Design the lamination for a servomotor's stator, to be stacked 60 mm high.

- Rotor: 90 mm across, ten magnet poles, 0.8 mm air gap, 2,000 rpm.
- Torque: 18 Nm continuous, 51 Nm peak, with little cogging.
- Winding: one coil round each tooth, 100 turns of 0.9 mm wire, laid in place by a needle 2 mm thick.
- Housing: aluminium, bored to 145 mm and shrunk on. It outgrows the stack by 0.13 mm when hot and must still grip.
- A 4 mm pin through the housing, reaching in to 69.5 mm radius, sets the stack's angle.
- The stack has to hold together as one pack before it goes in.
- 2,000 motors a year.

At 240,000 a year only a progressive die makes sense. The strip is 0.5 mm M400-50A, coated with a varnish that bonds the pack when baked. At 2,000 rpm ten poles give 167 Hz, which this thickness suits.

Twelve teeth against ten poles repeat 60 times a turn, which keeps cogging small. The bore is 91.6, the rotor plus two gaps.

The teeth are 12.5 mm wide with parallel sides. Each sends half its flux either way round the yoke, which needs 6.25 mm; the yoke has 6.9 at its narrowest. The slots then offer about 133 mm² for each coil side, and 100 wires fill 48% of it with copper. Their mouths are 3.5 mm wide and pass the needle.

The outside is 145.2, so 0.07 mm of grip is left when hot. The pin's notch, 4.2 wide and 3.4 deep, lies behind a tooth, where the yoke has metal to spare.

The model, in FreeCAD:

```python
"""Stator sheet."""

import math
import FreeCAD as App
import Part
from FreeCAD import Vector

STATOR_SHRINK = 0.2  # the aluminium shell outgrows the stack by 0.13 at 100 C, and must still grip it
STATOR_D = 145
SHEET = 0.5
TEETH = 12
ROTOR_D = 90
AIR_GAP = 0.8
STATOR_BORE = ROTOR_D + 2 * AIR_GAP
TOOTH_W, TOOTH_SHOULDER, YOKE_AT, SLOT_MOUTH = 12.5, 48.3, 63.5, 3.5
STATOR_NOTCH = (4.2, 3.3)

ORIGIN, Z = Vector(0, 0, 0), Vector(0, 0, 1)


def tan(degrees):
    return math.tan(math.radians(degrees))


def polar(r, degrees):
    return r * math.cos(math.radians(degrees)), r * math.sin(math.radians(degrees))


def slot_outline():
    """Corners of the slot that follows the tooth on +X, from its mouth round to its mouth."""
    half = 180 / TEETH
    mouth = [complex(r, -SLOT_MOUTH / 2) * complex(*polar(1, half)) for r in (STATOR_BORE / 2 - 1.5, (TOOTH_SHOULDER - SLOT_MOUTH / 2 * math.sin(math.radians(half))) / math.cos(math.radians(half)))]
    side = mouth + [complex(TOOTH_SHOULDER, TOOTH_W / 2), complex(YOKE_AT, TOOTH_W / 2)]
    other = [p.conjugate() * complex(*polar(1, 2 * half)) for p in side[::-1]]
    return [Vector(p.real, p.imag, 0) for p in side + [complex(YOKE_AT, YOKE_AT * tan(half))] + other]


# the seams of the two cylinders lie in the notch and in a slot, so that no face is split
disc = Part.makeCylinder((STATOR_D + STATOR_SHRINK) / 2, SHEET).rotated(ORIGIN, Z, -90)
bore = Part.makeCylinder(STATOR_BORE / 2, SHEET).rotated(ORIGIN, Z, 180 / TEETH)

outline = slot_outline()
slot = Part.Face(Part.makePolygon(outline + outline[:1])).extrude(Vector(0, 0, SHEET))
slots = [slot.rotated(ORIGIN, Z, i * 360 / TEETH) for i in range(TEETH)]

notch = Part.makeBox(STATOR_NOTCH[0], 2 * STATOR_NOTCH[1], SHEET,
                     Vector(-STATOR_NOTCH[0] / 2, -STATOR_D / 2 - STATOR_NOTCH[1], 0))

sheet = disc.cut(bore).cut(slots + [notch])

result = sheet
Part.show(result)
```
